- Carries a robot's arm on its shoulder shaft through a friction clutch, and stops the arm at the ends of its travel.
- Datum: the shoulder axis, z outward from the face on which the fixed housing's stops stand.
- Housing: two opposite stops, 5 mm high, from 16 to 23 mm radius, each 32.5° wide.
- Shaft: 19.96 mm. Friction rings, 30 mm outside, press on the part at z = 6 and z = 22 with 800 N. A 30 mm steel disc turns below the inner ring.
- Arm: a 50.3 mm socket, with three radial M4 screws at z = 14, 30° apart. At mid-travel the middle screw lines up with a housing stop.
- Travel between stops: 115°.
- Loads: 7 N m through the clutch; 30 N m against a stop.
- 240 a year.

Clutch, bearing surface and stop share one turned piece of 6061, 50 mm across and 21.4 mm long.

Between the friction faces it is 16 mm thick, with a 20 mm bore that guides the arm when the clutch slips. The rings bear from the bore's chamfer, 21 mm across, out to 30 mm, and press with 800 N / 360 mm² = 2.2 MPa. A 32 mm recess on the inner side clears the ring and the disc.

Two dogs, 5 mm high, are milled from the rim. Each is 32.5° wide, so 180 − 2 × 32.5 = 115° of travel remains. They stand square to the middle arm screw, which centres that travel. End gaps of 0.6 mm keep them off the housing. At 30 N m each dog takes about 770 N, or 7 MPa in shear.

The three M4 threads are blind and 10 mm deep, so no screw can reach the shaft. The bore and dogs come first, then the threads.

The part in build123d (millimetres):

```python
"""Arm flange. Here the face on which the housing's stops stand lies at z = 20, not 0: take 20 off for the brief's heights."""

import math
from collections import namedtuple
from build123d import *

def polar(r, *angles):
    return [(r * math.cos(math.radians(a)), r * math.sin(math.radians(a))) for a in angles]


PITCH = {2.5: 0.45, 3: 0.5, 4: 0.7, 5: 0.8, 6: 1, 8: 1.25}
CLEAR = {2.5: 2.9, 3: 3.4, 4: 4.5, 5: 5.5, 6: 6.6, 8: 9}
SUNK_D = {CLEAR[3]: 6.8, CLEAR[4]: 9}
PLATE = 5
Drilled = namedtuple("Drilled", "at way d depth kind", defaults=["plain"])  # kind: plain, sunk, tap, blind tap, ream, blind ream
PZ = (0, 0, 1)
B6904 = (20, 37, 9, 25.4)
SHOULDER_BEARINGS = (-16, 9)
JOURNAL_END = SHOULDER_BEARINGS[1] + B6904[2]
HOUSING_END = 20
LINING_T = 3
DRUM, DRUM_D, DRUM_BORE, ARM_SCREW_S = (JOURNAL_END + PLATE + LINING_T, 42), 50, B6904[0], 34
SHOULDER_RANGE = (-20, 90)
OVERRUN = 5
DOG_R, DOG_H, DOG_GAP = 16, 5, 0.6  # two solid dogs on the housing meet two on the flange
STOP_SWEEP = SHOULDER_RANGE[1] - SHOULDER_RANGE[0] + OVERRUN
ARM_SCREWS = (150, 180, 210)


def drawn(points, plane=Plane.XY, radius=0):
    """A closed outline on a plane; radius rounds its corners, all alike or one by one."""
    radii = radius if isinstance(radius, tuple) else (radius,) * len(points)
    turn = sum(a[0] * b[1] - a[1] * b[0] for a, b in zip(points, (*points[1:], points[0])))
    with BuildSketch(plane) as outline:
        Polygon(*(points if turn > 0 else points[::-1]), align=None)
        for point, r in zip(points, radii):
            if r:
                fillet(outline.vertices().sort_by_distance((*point, 0))[0], r)
    return outline.sketch


def drill(holes):
    """Cuts a table of holes. Threads stand at their major diameter; blind holes end in the drill's point."""
    cutters = []
    for hole in holes:
        r, deep = hole.d / 2, hole.depth
        if hole.kind == "blind tap":
            core, floor = r - PITCH[hole.d] / 2, deep + 3 * PITCH[hole.d]
            side = [(r, -1), (r, deep), (core, deep), (core, floor), (0, floor + 0.6 * core)]
        elif hole.kind == "sunk":
            side = [(SUNK_D[hole.d] / 2 + 1, -1), (r, SUNK_D[hole.d] / 2 - r), (r, deep), (0, deep)]
        else:
            side = [(r, -1), (r, deep), (0, deep + 0.6 * r)]
        section = Face(Wire.make_polygon([(x, 0, z) for x, z in [(0, side[0][1]), *side]]))
        cutters.append(Solid.revolve(section, 360, Axis.Z).moved(Plane(hole.at, z_dir=hole.way).location * Rot(Z=45)))
    add(cutters, mode=Mode.SUBTRACT)


def turned(outside, inside=()):
    """The half section of a turned piece from its outside and its bore, both as (radius, z) rising."""
    return drawn([*outside, *(inside[::-1] or ((0, outside[-1][1]), (0, outside[0][1])))], Plane.XZ)


def chamfered(steps, size=0.5):
    """A turned outside from steps (radius, from, to), with a chamfer at each end."""
    points = [p for r, low, high in steps for p in ((r, low), (r, high))]
    (r0, z0), (r1, z1) = points[0], points[-1]
    return [(r0 - size, z0), (r0, z0 + abs(size)), *points[1:-1], (r1, z1 - abs(size)), (r1 - size, z1)]


def bored(steps):
    return chamfered(steps, -0.5)


def dog_gaps(middle):
    """The two sectors between a pair of stop dogs."""
    half = (180 + STOP_SWEEP) / 4
    with BuildSketch() as gap:
        with BuildLine():
            arcs = [CenterArc((0, 0), r, middle - half, 2 * half) for r in (DOG_R - 8, DRUM_D / 2 + 9)]
            for end in (0, 1):
                Line(arcs[0] @ end, arcs[1] @ end)
        make_face()
    return [Rot(Z=angle) * gap.sketch for angle in (0, 180)]


FLANGE_START = HOUSING_END + DOG_GAP
FLANGE = chamfered([(DRUM_D / 2, FLANGE_START, DRUM[1])])
FLANGE_BORE = bored([(DOG_R, FLANGE_START, DRUM[0]), (DRUM_BORE / 2, DRUM[0] + 0.5, DRUM[1])])
FLANGE_BORE.insert(3, (DRUM_BORE / 2 + 0.5, DRUM[0]))
FLANGE_HOLES = [Drilled((x, y, ARM_SCREW_S), (-x, -y, 0), 4, 10, "blind tap") for x, y in polar(DRUM_D / 2, *ARM_SCREWS)]
outside = FLANGE
inside = FLANGE_BORE
holes = FLANGE_HOLES
middle = 0
z = FLANGE_START

with BuildPart() as piece:
    revolve(turned(outside, inside), Axis.Z)
    for gap in dog_gaps(middle):
        extrude(Pos(0, 0, z) * gap, DOG_H, PZ, mode=Mode.SUBTRACT)
    drill(holes)

result = piece.part
```
